- Base plate of a 107 kg warehouse robot, joining wheel drives, battery, deck and side frames. 150 a year, indoors.
- Datum: middle of the drive axle, x sideways, y rearward, mm.
- Side frames below, M8 threads: (±96, -122), (±150, -182), (±140, 175), (±200, 128).
- Deck posts, M8: (±125, -70), (±172, 140). Cover posts, M5: (±213, ±98), (±166, 174).
- Wheel pivots, M6: (±163, -139) and (±163, -111), each pulling 270 N. Spring guides, M6 from below: (±163, 58).
- Battery, 12.5 kg, M6: (±154, 113), (±50, 210). Motor driver, M4: (±71, -97), (±71, -47).
- Wheels, 150 diameter, fill x 187 to 229. Their 70 mm bearing housings fill x 148 to 202, hang 6 above the plate and drop 10.
- A castor swivels in a 144 circle at (0, -182), under a bridge 216 x 74.
- Covers leave a 516 circle.

Nearly everything here is a hole position in one plane, so a flat laser-cut plate does the job without welding. I use 6 mm S355, painted. At 6 mm an M6 thread cut in the plate engages over its full diameter, so pivots and battery need no nuts underneath.

The outline is a 500 mm disc, 8 mm inside the covers all round. Each wheel gets a notch that starts 4 mm inside its inner face. A narrower notch, 60 mm wide, runs further in for the bearing housing: it drops 10 mm but has only 6 mm above the plate. The front is cut open round the castor and its bridge.

Inner corners have a 4 mm radius. Posts, spring guides and side frames get clearance holes, because their threads are in the neighbours.

CAD program (CadQuery, mm):

```python
"""Chassis. Its origin is on the plate's underside, 47 straight below the middle of the drive axle."""

import cadquery as cq

SIDES = (1, -1)  # the robot faces -y, so its left is +x
CLEAR = {3: 3.4, 4: 4.5, 5: 5.5, 6: 6.6, 8: 9}  # ISO 273 medium


def grid(dx, dy, centre=(0, 0)):
    return [(centre[0] + i * dx / 2, centre[1] + j * dy / 2) for i in SIDES for j in SIDES]


def both_sides(spots):
    return [(side * x, y) for side in SIDES for x, y in spots]


OUTRIGGER_BOLTS = [(96, -122), (150, -182), (140, 175), (200, 128)]
CHASSIS_R, CHASSIS_T = 250, 6
NOSE_CASTOR = (0, -182, 0)
CASTOR_ROOM = 144
BRIDGE_W = 74
BRIDGE_L = 216
DECK_POSTS, FRONT_RING_POSTS, BACK_RING_POSTS = both_sides([(125, -70), (172, 140)]), grid(426, 196), both_sides([(166, 174)])
RING_POSTS = FRONT_RING_POSTS + BACK_RING_POSTS
BATTERY = (256, 150, 205)
BATTERY_Y = 113
STRAP_BOLT = 154
BATTERY_BACK = BATTERY_Y + BATTERY[1] / 2
CLAMP_BOLT = (50, 22)
WHEEL_D = 150
WHEEL_AT = 39
DRIVE_X = 148
ROCKER_ARM = 125
ROCKER_T = 30
BOSS_D = 70
FORK_BOLT = 14
FORK_X = DRIVE_X + ROCKER_T / 2
SPRING_Y = 58
WHEEL_DRIVER_AT = (0, -72)
WHEEL_DRIVER_BOLTS = grid(142, 50, WHEEL_DRIVER_AT)

FORK_BOLTS = both_sides([(FORK_X, side * FORK_BOLT - ROCKER_ARM) for side in SIDES])
STRAP_BOLTS, CLAMP_BOLTS = both_sides([(STRAP_BOLT, BATTERY_Y)]), both_sides([(CLAMP_BOLT[0], BATTERY_BACK + CLAMP_BOLT[1])])
SPRING_POSTS = both_sides([(FORK_X, SPRING_Y)])

wheels = (
    cq.Workplane("XY")
    .pushPoints(both_sides([(DRIVE_X + WHEEL_AT - 4 + WHEEL_D / 2, 0)]))
    .rect(WHEEL_D, WHEEL_D)
    .extrude(CHASSIS_T)
)
bearing_bosses = (
    cq.Workplane("XY")
    .pushPoints(both_sides([(DRIVE_X - 4 + BOSS_D / 2, 0)]))
    .rect(BOSS_D, BOSS_D - 10)
    .extrude(CHASSIS_T)
)
# the nose castor and its bridge
castor = cq.Workplane("XY").center(*NOSE_CASTOR[:2]).circle(CASTOR_ROOM / 2).extrude(CHASSIS_T)
bridge = (
    cq.Workplane("XY")
    .center(NOSE_CASTOR[0], NOSE_CASTOR[1] + BRIDGE_W / 2 + 3 - CASTOR_ROOM / 2)
    .rect(BRIDGE_L + 6, CASTOR_ROOM)
    .extrude(CHASSIS_T)
)

chassis = (
    cq.Workplane("XY")
    .circle(CHASSIS_R)
    .extrude(CHASSIS_T)
    .cut(wheels)
    .cut(bearing_bosses)
    .cut(castor)
    .cut(bridge)
    .edges("|Z")
    .fillet(4)
)

chassis = (
    chassis.faces(">Z")
    .workplane(origin=(0, 0, 0))
    .pushPoints(DECK_POSTS + both_sides(OUTRIGGER_BOLTS))
    .hole(CLEAR[8])
    .pushPoints(SPRING_POSTS)
    .hole(CLEAR[6])
    .pushPoints(FORK_BOLTS + STRAP_BOLTS + CLAMP_BOLTS)
    .hole(6)
    .pushPoints(WHEEL_DRIVER_BOLTS)
    .hole(4)
    .pushPoints(RING_POSTS)
    .hole(CLEAR[5])
)

result = chassis
```
